Five upright wire tines, 4.5 mm thick, need a holder that drags them through soil. Datum: the corner where the bar's axis meets that of its support; x runs along the bar, y forward.

The support comes from the front. It is a 20 mm square aluminium tube with a 2 mm wall, cut at 45 degrees at the corner; the joint is permanent. Tines stand at x 95, 118.5, 142, 165.5 and 189. They are clamped by M4 set screws in a loose strip, 5 x 15 x 110 mm, that lies inside behind them and is put in from the free end; a 2 mm key must reach the screws from the rear.

A ballast can lies in front. Its aluminium wire cradle, 3.5 mm thick, enters from below at x 72 and 177 and stays there for good. Straps 3.6 mm wide pass upright through the bar at x 83 and 154. Drag is 40 N in all, up to 235 mm below the axis. Stay within x 220. One a year.

Matching the support's section gives a flush mitre that can be welded all round, so this is 20 mm square 6063 tube with a 2 mm wall. Its 16 mm bore also takes the clamping strip. It is sawn to end at x 200, 11 mm past the last tine, and stays open there so that the strip can slide in.

The holes follow the neighbours and are drilled in a jig. Tines pass through both walls in 4.6 mm holes, which hold them upright at two heights. 3 mm holes in the rear wall let the key through, away from the can. The straps get 5.5 mm holes. The cradle's 3.7 mm holes pierce only the lower wall.

Drag twists the bar with 40 x 235 = 9,400 N mm, or 7 MPa of shear in the closed section. At the mitre it also bends it with 40 x 142 = 5,700 N mm, another 7 MPa. The weld can bear that.

The model, in build123d:

```python
"""Rake bar."""

from collections import namedtuple
from functools import cache
from build123d import *

X, Y, Z = Vector(1, 0, 0), Vector(0, 1, 0), Vector(0, 0, 1)
ON_FLOOR = (Align.CENTER, Align.CENTER, Align.MIN)
PITCH = {2: 0.4, 3: 0.5, 4: 0.7, 5: 0.8, 6: 1, 8: 1.25}
LEAD_IN = 0.4
EDGE_BREAK = 0.3  # brushed by hand onto pieces that are too long for the tumbler
RAIL = 15
BAR = 20
BAR_WALL = 2
BAR_END = 200
TINES, TINE_FIRST, TINE_PITCH = 5, 95, 23.5
TINE_X = [TINE_FIRST + k * TINE_PITCH for k in range(TINES)]
TINE_D = 4.5
KEY_HOLE = 3  # the 2 mm key reaches the tines' set screws through the rear wall, away from the can
CRADLE_D = 3.5
CRADLE_X = (72, 177)
TIE_X = (83, 154)
TIE_HOLE = 5.5
Drilling = namedtuple("Drilling", "at way d depth kind leads", defaults=[0])


def aim(at, z, x=None):
    """The place at a point whose z axis, and as nearly as can be whose x axis, point the given ways."""
    z = Vector(z).normalized()
    x = Vector(x) if x is not None else (Y if abs(z.X) > 0.9 else X)
    return Location(Plane(Vector(at), x - z * x.dot(z), z))


def core(d):
    return round(d - PITCH[d], 1)


def lead_in(at, way, d):
    """Chamfers the mouth of a bore that goes in that way."""
    with Locations(aim(at, way)):
        Cone(d / 2 + LEAD_IN, d / 2 - LEAD_IN, 2 * LEAD_IN, align=ON_FLOOR, mode=Mode.SUBTRACT)


def mouths(hole):
    """Place and way in of each lead-in."""
    return [(Vector(hole.at), hole.way), (Vector(hole.at) + hole.way * hole.depth, -hole.way)][:hole.leads]


def drill(holes):
    """Cuts drilled, reamed and tapped holes into the piece that is being built."""
    for hole in holes:
        with Locations(aim(hole.at, hole.way)):
            Cylinder(hole.d / 2, hole.depth, align=ON_FLOOR, mode=Mode.SUBTRACT)
            if hole.kind == "tapped":
                Cylinder(core(hole.d) / 2, hole.depth + 2 * PITCH[hole.d], align=ON_FLOOR, mode=Mode.SUBTRACT)
            if hole.kind == "sunk":  # ISO 10642 M4
                Cone(4.5, hole.d / 2, 4.5 - hole.d / 2, align=ON_FLOOR, mode=Mode.SUBTRACT)
        for at, way in mouths(hole):
            lead_in(at, way, hole.d)


def block(x, y, z, mode=Mode.ADD):
    """A box between the given limits."""
    with Locations((sum(x) / 2, sum(y) / 2, sum(z) / 2)):
        Box(abs(x[1] - x[0]), abs(y[1] - y[0]), abs(z[1] - z[0]), mode=mode)


def square_bar(size, start, end, holes=(), wall=None):
    """Along x; with a wall it is a tube."""
    with BuildPart() as bar:
        block((start, end), (-size / 2, size / 2), (-size / 2, size / 2))
        if wall:
            block((start, end), (wall - size / 2, size / 2 - wall), (wall - size / 2, size / 2 - wall), Mode.SUBTRACT)
        else:
            chamfer(bar.faces().filter_by(Axis.X).edges(), EDGE_BREAK)
        drill(holes)
    return bar.part


def across(x, d, way=Z, size=RAIL):
    return Drilling(X * x + way * (size / 2), -way, d, size, "through")


def mitred(end, side, holes=()):
    """Rake tube along x, mitred through the origin."""
    with BuildPart() as tube:
        add(square_bar(BAR, -BAR / 2, end, holes, BAR_WALL))
        split(bisect_by=Plane((0, 0, 0), z_dir=(1, side, 0)))
    return tube.part


BAR_HOLES = [
    *[across(x, TINE_D + 0.1, Z, BAR) for x in TINE_X],
    *[Drilling((x, -BAR / 2, 0), Y, KEY_HOLE, BAR_WALL + 2, "through") for x in TINE_X],
    *[across(x, TIE_HOLE, Z, BAR) for x in TIE_X],
    *[Drilling((x, 0, -BAR / 2), Z, CRADLE_D + 0.2, BAR_WALL + 2, "through") for x in CRADLE_X],
]


@cache
def make_rake_bar():
    return mitred(BAR_END, -1, BAR_HOLES)


result = make_rake_bar()
```
